This sliding rod carries a suction cup on a take-out tool and leads the vacuum to it; 600 are needed a year. It moves 10 mm in two dry 8 mm bushes, which lie at z = 0 to 10 and 20 to 30 in a fixed guide whose underside (z = 0) must stop it on the way out, and clamping the guide can tighten a bush by 0.02 mm. At z = 59 it carries a head with an M6 thread 9.5 mm deep, at its lower end an elbow with an M5 stud 4 mm long and a 2.5 mm passage, and the cup's lip at z = 112 sees up to 5.3 N sideways.

If the rod itself is the pipe, no seal has to slide. I turn it from 11 mm hexagon bar in 303 stainless, which needs no coating to run in dry bushes, and grind the running part to 7.95 mm. That 0.05 mm of play outlasts the 0.02 mm lost to clamping.

The bar's hexagon stays on as a 5 mm foot. It stops the rod against the guide, takes a spanner, and holds the M5 port.

The passage is 2.5 mm at its narrowest, like the elbow's. From below it is drilled 4.2 mm wide for 46 mm, so the thin drill has only about 25 mm to go. The wide bore can't run through, because the relief behind the M6 thread is only 4.7 mm across.

That relief is the weakest section. The side load bends it with 5.3 x 53 = 281 N mm, on 9.4 mm³, which is 30 MPa.

The model, in build123d:

```python
"""Stem rod. z = 0 is the top of the foot, which stops on the guide's underside."""

import math
from build123d import *

DOWN = (Align.CENTER, Align.CENTER, Align.MAX)
PORT = 5
PORT_DRILL = 4.2
PORT_DEPTH = 6
RELIEF_W = 1.5  # behind threads and ground faces
STROKE = 10
SHANK_L = 49  # the guide's length
BUSH_BORE = 8
ROD_D, ROD_FOOT_AF, ROD_FOOT_L = BUSH_BORE - 0.05, 11, 5  # the play outlasts the 0.02 that the clamp takes off the bush
ROD_THREAD, ROD_THREAD_L, ROD_RELIEF_D, ROD_BORE, ROD_WIDE_BORE_L = 6, 8, 4.7, 2.5, 46
ROD_LEAD_IN = 0.3
ROD_L = SHANK_L + STROKE


def drill_point(d):
    return d / 2 / math.tan(math.radians(70))


def drilled(d, depth):
    """Cuts a blind hole that ends in the point of a 140 degree drill, down from the present locations."""
    with BuildPart(mode=Mode.PRIVATE) as hole:
        with BuildSketch(Plane.XZ):
            Polygon((0, 0), (0, -depth - drill_point(d)), (d / 2, -depth), (d / 2, 0), align=None)
        revolve()
    add(hole.part, mode=Mode.SUBTRACT)


def half_section(*corners):
    """The half section of a round piece, from its (radius, z) corners."""
    with BuildSketch(Plane.XZ, mode=Mode.PRIVATE) as section:
        Polygon(*corners, align=None)
    return section.sketch


r, tip = ROD_D / 2, ROD_L + ROD_THREAD_L
with BuildPart() as rod:
    with BuildSketch():
        RegularPolygon(ROD_FOOT_AF / 2, 6, major_radius=False)
    extrude(amount=-ROD_FOOT_L)
    revolve(half_section((0, 0), (r - 0.3, 0), (r - 0.3, RELIEF_W), (r, RELIEF_W), (r, ROD_L - ROD_LEAD_IN), (r - ROD_LEAD_IN, ROD_L), (ROD_RELIEF_D / 2, ROD_L), (ROD_RELIEF_D / 2, ROD_L + RELIEF_W),
                         (ROD_THREAD / 2, ROD_L + RELIEF_W), (ROD_THREAD / 2, tip - 0.7), (ROD_THREAD / 2 - 0.7, tip), (0, tip)))
    with Locations(Plane.YX.offset(ROD_FOOT_L)):
        Hole(ROD_BORE / 2)
        drilled(PORT_DRILL, ROD_WIDE_BORE_L)
        Cylinder(PORT / 2, PORT_DEPTH, align=DOWN, mode=Mode.SUBTRACT)

result = rod.part
```
